A toy rocket launcher is a light box that swings on a hinge. This plate closes it above and below; one design should serve both places, so 40,000 a year.

All positions are forward of the hinge axis, in mm:
- Two walls, 2.5 thick and 32 apart between centres, each with 11 wide tabs at 0, 66 and 110.
- One crosswise board, 2.5 thick, with an 11 wide tab on the centre line at 66.
- The launch barrel's finger flange, 1.9 thick and 13.4 wide at the plates' inner faces, centred at 138.5.

The barrel kicks back with about 6 N at each shot, shared by the two plates. The box swings between panels 57 apart. Children assemble it without glue.

Top and bottom need the same slots in the same places, so one shape serves both. The slots are symmetrical about the centre line, so the plate fits either way up. It is 2.5 mm paper-faced foam board, die cut.

Seven slots, each 11 by 2.1 mm, squeeze the tabs of walls and crosswise board. The flange gets a slot of 1.5 by 13.4 mm, again 0.4 mm tight. At each shot a plate takes 3 N on about 12 × 2.5 = 30 mm² of edge, or 0.1 MPa, which the foam can carry.

The plate is 47 mm wide. That leaves 6.5 mm of board outside the wall slots, so they don't tear out when a child presses the tabs in, and 5 mm to the panels on each side. It runs from 19 mm behind the hinge to 147 mm ahead, nearly 8 mm past the flange slot. Its corners are rounded to 3 mm at the rear and 5 mm in front.

The model, in CadQuery:

```python
"""Launcher plate."""

from math import asin, cos, sin
import cadquery as cq

BOARD = 2.5
TAB = 11
PINCH = 0.4  # slots are this much narrower than the board or flange that they grip
PLATE_REAR, PLATE_LENGTH, PLATE_WIDE, PLATE_CORNER, FRONT_CORNER = -19, 166, 47, 3, 5
BOX_HIGH = 22
WALL_PITCH = 32
LIFT_AT, MID_TAB = (110, -3), 66
WALL_TABS = (0, MID_TAB, LIFT_AT[0])
MUZZLE = 139.5
FLANGE_R, WING_R, FLANGE_LONG = 9.75, 7, 32
FLANGE = 1.9


def flange_width(reach):
    """Width of a syringe's finger flange at that distance from its axis."""
    lean = asin((FLANGE_R - WING_R) / (FLANGE_LONG / 2 - WING_R))
    return 2 * (FLANGE_R - reach * sin(lean)) / cos(lean)


plate = (
    cq.Workplane("XY")
    .workplane(offset=-BOARD / 2)
    .pushPoints([(PLATE_REAR + PLATE_LENGTH / 2, 0)])
    .rect(PLATE_LENGTH, PLATE_WIDE)
    .pushPoints([(x, side * WALL_PITCH / 2) for x in WALL_TABS for side in (-1, 1)])
    .rect(TAB, BOARD - PINCH)
    .pushPoints([(MID_TAB, 0)])
    .rect(BOARD - PINCH, TAB)
    .pushPoints([(MUZZLE - FLANGE / 2, 0)])
    .rect(FLANGE - PINCH, flange_width(BOX_HIGH / 2))
    .extrude(BOARD)
    .edges("|Z and <X")
    .fillet(PLATE_CORNER)
    .edges("|Z and >X")
    .fillet(FRONT_CORNER)
)

result = plate
```
